Two people carry a 37 kg field robot by a tubular handle on each side. This piece ties the left handle to the deck, whose narrow rear wing it should also stiffen. Datum: ground under the rear axle's middle; x forward, y left, z up, mm.

- Deck top: z 219, free from y 182 to its edge flange at y 239. Ahead of x 353 the edge curves in, to y 214 at x 458.
- Deck joints, all at y 193.5: 4.8 rivets at x 65/140/215/414/444; M6 screws at x 275/308; M6 leg screws at x ±18.
- Handle: 22 tube legs upright at x 111 and 301, axis y 219, with M6 cross screws at z 260 and 300, put in from outside. Nobody can hold a nut inside.
- Load: 363 N upward, or 180 N sideways at z 426.
- Tie points for cables at z 240, x 40, 150 and 260.
- Outdoors, 400 a year.

An angle is the natural shape: a foot on the deck and a wall against the handle. It is laser cut from 3 mm 5052-H32 and folded once.

The wall's outer face lies at y 208, where the tube touches it. Four holes take press-in M6 nuts, so the handle screws go in from outside alone.

The sideways pull is the hard case. From z 426 down to the foot it makes 180 × 0.204 = 37 N m. Over 235 mm of length, less the screw and rivet holes in the foot (318 mm³), that is about 115 MPa, against a yield of some 190.

The angle runs on past the handle, from x −29 to 458, because its wall then works as a rib along the weak wing. It reaches z 315 at the handle and slopes down to z 246 at the front, where it only stiffens. Pairs of 5 mm holes take the cable ties.

CAD program (build123d, mm):

```python
"""Left handle bracket."""

import math
from build123d import *

HANDLE_X = 206
HANDLE_Y = 219
HANDLE_SPAN = 190
HANDLE_D = 22
HANDLE_BOLT_Z = (260, 300)
SIDES = (1, -1)                               # the two signs of an offset from a middle
CLEAR = {3: 3.4, 4: 4.5, 5: 5.5, 6: 6.6}      # ISO 273, medium
CLINCH = {4: (5.4, 7.9, 2), 5: (6.4, 8.7, 2), 6: (8.7, 11, 4)}   # self-clinching nuts: hole, body, height
RIVET_HOLE = 4.9
T = 3
DECK_Z = 216
DECK_REAR_X = -29
TAB_TOP = 246
DECK_TOP = DECK_Z + T
WING_Y = 182
TUNNEL_X = (256, 402)
WING_RIVET_Y = WING_Y + 11.5
BRACKET_Y, BRACKET_FRONT, BRACKET_TOP = HANDLE_Y - HANDLE_D / 2, 458, 315
TIE_X = (40, 150, 260)
TIE_Z = 240
WING_RIVETS = [(x, WING_RIVET_Y) for x in (65, 140, 215)]
BRACKET_SCREWS = [(x, WING_RIVET_Y) for x in (275, 308)]
CORNER_RIVETS = [(TUNNEL_X[1] + 12, WING_RIVET_Y)]
LAP_RIVETS = [(444, WING_RIVET_Y)]
LEG_SCREW_X = 18


def across(y):
    """The upright plane at y, with x and z as its coordinates; it extrudes toward -y."""
    return Plane.XZ.offset(-y)


UP = (0, 0, 1)
RIGHT = (0, -1, 0)


def plate(plane, outline, t, holes=(), slots=(), radius=0, mode=Mode.ADD):
    """A flat face of a piece. A third number rounds that corner of the outline; holes: (diameter, centres); slots: (width, from, to)."""
    with BuildSketch(plane) as flat:
        Polygon(*[tuple(p)[:2] for p in outline], align=None)
        for p in map(tuple, outline):
            if r := (p[2] if len(p) > 2 else radius):
                fillet(flat.vertices().sort_by_distance(p[:2])[0], r)
        for d, centres in holes:
            with Locations(*centres):
                Circle(d / 2, mode=Mode.SUBTRACT)
        for width, a, b in slots:
            SlotCenterPoint((Vector(a) + Vector(b)) / 2, b, width, mode=Mode.SUBTRACT)
    extrude(flat.sketch, t, dir=plane.z_dir, mode=mode)


def bend(a, b, u, v, t=T):
    """A bend of inside radius t. From a to b runs the line where the inside faces would meet; u and v point along the two legs."""
    a, b, u, v = map(Vector, (a, b, u, v))
    half, middle = math.radians(u.get_angle(v)) / 2, (u + v).normalized()
    centre = a + middle * t / math.sin(half)
    ways = [(a + u * t / math.tan(half) - centre) / t, -middle, (a + v * t / math.tan(half) - centre) / t]
    inner, outer = ([centre + w * r for w in ways] for r in (t, 2 * t))
    section = Face(Wire([Edge.make_three_point_arc(*inner), Edge.make_line(inner[2], outer[2]),
                         Edge.make_three_point_arc(*outer[::-1]), Edge.make_line(outer[0], inner[0])]))
    extrude(section, (b - a).length, dir=(b - a).normalized())


HANDLE_BOLTS = [(HANDLE_X + s * HANDLE_SPAN / 2, z) for s in SIDES for z in HANDLE_BOLT_Z]
LEG_TOP_SCREWS = [(s * LEG_SCREW_X, WING_RIVET_Y) for s in SIDES]

inside = BRACKET_Y - T
with BuildPart() as bracket:
    plate(Plane.XY.offset(DECK_TOP), [(DECK_REAR_X, WING_Y, 3), (BRACKET_FRONT, WING_Y, 5), (BRACKET_FRONT, inside - T), (DECK_REAR_X, inside - T)], T,
          [(RIVET_HOLE, WING_RIVETS + CORNER_RIVETS + LAP_RIVETS), (CLEAR[6], LEG_TOP_SCREWS + BRACKET_SCREWS)])
    bend((DECK_REAR_X, inside, DECK_TOP + T), (BRACKET_FRONT, inside, DECK_TOP + T), RIGHT, UP)
    plate(across(BRACKET_Y), [(DECK_REAR_X, DECK_TOP + 2 * T), (BRACKET_FRONT, DECK_TOP + 2 * T), (BRACKET_FRONT, TAB_TOP, 8), (320, BRACKET_TOP, 20),
                              (85, BRACKET_TOP, 20), (DECK_REAR_X + 4, 255, 8)], T,
          [(CLINCH[6][0], HANDLE_BOLTS), (5, [(x, TIE_Z + s * 6) for x in TIE_X for s in SIDES])])

result = bracket.part
```
